Steering rods on a heavy cart end in forks, and each fork is hinged to an arm by this part.

- Fork: 70 mm high over both cheeks, 35.4 between them, bores of 35. The hinge axis is upright.
- Arm: a steel-backed bronze bush, 35 bore and 35 long, midway between the cheeks.
- An M8 set screw in the upper cheek, 26 above the middle, stops the pin from turning in the fork. All movement belongs in the bush.
- Load: up to 127 kN across the pin if a wheel is blocked.
- Grease must reach the bush from above, through an M10 x 1 nipple.
- It must not drop out if the set screw loosens.
- 240 a year, close to a dusty floor.

With a blocked wheel, 127 kN bends the pin between the cheeks: about 127 x 70 / 8 = 1.1 kNm. On 35 mm that is some 300 MPa, allowing for the grease holes, so I choose quenched and tempered 42CrMo4.

A head 44 across and 6 thick rests on the upper cheek, so gravity keeps the pin in. Below the lower cheek a 1.6 mm groove takes a standard circlip against upward knocks. The set screw then only has to stop rotation.

Grease enters through the head, runs down the middle and leaves by a 5 mm cross hole at mid length, right inside the bush.

The pin is turned from bar in one run and parted off. Its journal is induction hardened for the bronze and ground to 34.94. The hardening stops short of the set screw's seat, so the screw can bite.

The model, in CadQuery:

```python
"""Fork pin."""

import cadquery as cq

GREASE_HOLE = 5
RUNNING_FIT = 0.06
FORK = 70
FORK_PIN_D = 35
FORK_PIN_END = FORK / 2 + 7
FORK_PIN_HEAD = (44, 6)
CLIP_GROOVE_D, CLIP_GROOVE_W, CLIP_Z = 33, 1.6, -FORK / 2 - 0.2  # DIN 471, 35


def steps(*rows):
    """The half section of a turned piece: (diameter, from z, to z) up the outside, then down the bore."""
    points = [(d / 2, z) for d, z0, z1 in rows for z in (z0, z1)]
    return [p for p, q in zip(points, points[1:] + points[:1]) if p != q]


# A set screw locks it in the fork's upper cheek, so that it turns only in the greased bush.
d, head, groove = FORK_PIN_D - RUNNING_FIT, FORK / 2 + FORK_PIN_HEAD[1], CLIP_Z - CLIP_GROOVE_W
piece = (
    cq.Workplane("XZ")
    .polyline(steps((d, -FORK_PIN_END, groove), (CLIP_GROOVE_D, groove, CLIP_Z), (d, CLIP_Z, FORK / 2),
                    (FORK_PIN_HEAD[0], FORK / 2, head), (0, head, -FORK_PIN_END)))
    .close()
    .revolve(360, (0, 0, 0), (0, 1, 0))
    .faces("<Z or >Z").edges().chamfer(1)
)

# A nipple's thread in the head, and the way from it to a cross hole in the journal.
piece = (
    piece
    .faces(">Z").workplane(origin=(0, 0, 0)).hole(10, 12)
    .faces(">Z").workplane(origin=(0, 0, 0)).hole(9, head + 4)
    .cut(cq.Workplane("YZ").circle(GREASE_HOLE / 2).extrude(d / 2 + 1))
)

result = piece
```
